Job: join a probe frame to the front of a crawler so that the frame comes off by loosening two clamp knobs.

Datum: x forward from the crawler's clamp face, y left from the crawler's middle, z up from the middle of the frame's rear bar.

- The clamp grips a dovetail with 60° flanks, 22 mm wide at the clamp face, from z −14 to 8. Its lips reach 5 mm forward. Two jaws, 20 mm wide, stand at y −42 and −80.
- The bar's rear face is at x 27; the bar is 20 mm high, and its edges are rounded to 1.5 mm. Its groove takes nuts with two M4 threads 14 mm apart, and the screws may pass 5.5 mm of metal.
- Probe springs and frame weight push upward with 66 N at y 3, 91 mm ahead of the clamp face.
- A payload may pull with 98 N in any direction, in the middle of the bar at x 35, y −66, z 0.
- Outdoors, wet.

150 are made a year.

The part is a dovetail on one side and a flat seat on the other, so I mill it in one piece from 6061-T6 billet and anodise it.

The dovetail is 5.5 mm high. The lips are 5 mm, which leaves 0.5 mm, so the clamp pulls the mount onto its face and not onto the lips. It is 88 mm long and lies under both jaws.

On the bar side I use two nuts, 32 mm apart, and so four screws. The push acts 64 mm ahead of the bar's face: 66 N × 64 mm = 4.2 N m. The bar can tip only about the end of its flat face, 8.5 mm from the screws, so they share 500 N, and the payload, pulling at a slant 8 mm ahead of that face, can add 135 N: 160 N each. The push also stands 69 mm to the left of the screws' middle, and that twist puts about 90 N across each outer screw. An M4 holds many times that.

The screws go in from the clamp side through 8 mm counterbores in the dovetail, which leave 5.5 mm under the heads. Nothing stands proud of the face that the clamp grips.

The part in CadQuery (millimetres):

```python
"""Frame mount. The clamp face is at x = 104 here, not at 0; y and z start where the brief's do."""

import math
import cadquery as cq

CLEAR = {2.5: 2.9, 3: 3.4, 4: 4.5, 5: 5.5}
CAP_HEAD = {2.5: 4.5, 3: 5.5, 4: 7, 5: 8.5}
DOVETAIL_ANGLE = 60
FLANK = 1 / math.tan(math.radians(DOVETAIL_ANGLE))
SWIVEL_FACE = 104
SWIVEL_LIP = 109
GRIP = (-4, 18)  # the dovetail's edges on the clamp face, as heights from FRAME_Z below the bar's middle
FRAME_Z = 10
BAR_X = (139, 251)
BAR_W = 16
NUT_PITCH = 14
LEAF_T = 5.5
FRAME_MOUNT_Y, FRAME_MOUNT_NUTS = (-118, -30), (-50, -82)


def nut_holes(y):
    return [(y - NUT_PITCH / 2, 0), (y + NUT_PITCH / 2, 0)]


face, neck, bar = SWIVEL_FACE, SWIVEL_LIP + 0.5, BAR_X[0] - BAR_W / 2
low, high = (g - FRAME_Z for g in GRIP)
lean, (outer, inner) = (neck - face) * FLANK, FRAME_MOUNT_Y

body = (
    cq.Workplane("XY", origin=(0, 0, -16))
    .polyline([(neck, inner), (neck, outer), (124, outer), (124, -104), (bar, -97), (bar, inner - 6), (bar - 6, inner)])
    .close()
    .extrude(14 + 16)
    .edges(cq.selectors.NearestToPointSelector((124, outer, -1)))
    .fillet(3)
    .edges(cq.selectors.NearestToPointSelector((124, -104, -1)))
    .fillet(6)
)

dovetail = (
    cq.Workplane("XZ", origin=(0, inner, 0))
    .polyline([(face, low), (neck, low + lean), (neck, high - lean), (face, high)])
    .close()
    .extrude(inner - outer)
)

clamp_face = cq.Plane(origin=(face, 0, 0), xDir=(0, 1, 0), normal=(-1, 0, 0))
result = (
    body.union(dovetail)
    .copyWorkplane(cq.Workplane(clamp_face))
    .pushPoints([point for nut in FRAME_MOUNT_NUTS for point in nut_holes(nut)])
    .cboreHole(CLEAR[4], CAP_HEAD[4] + 1, bar - LEAF_T - face)
)
```
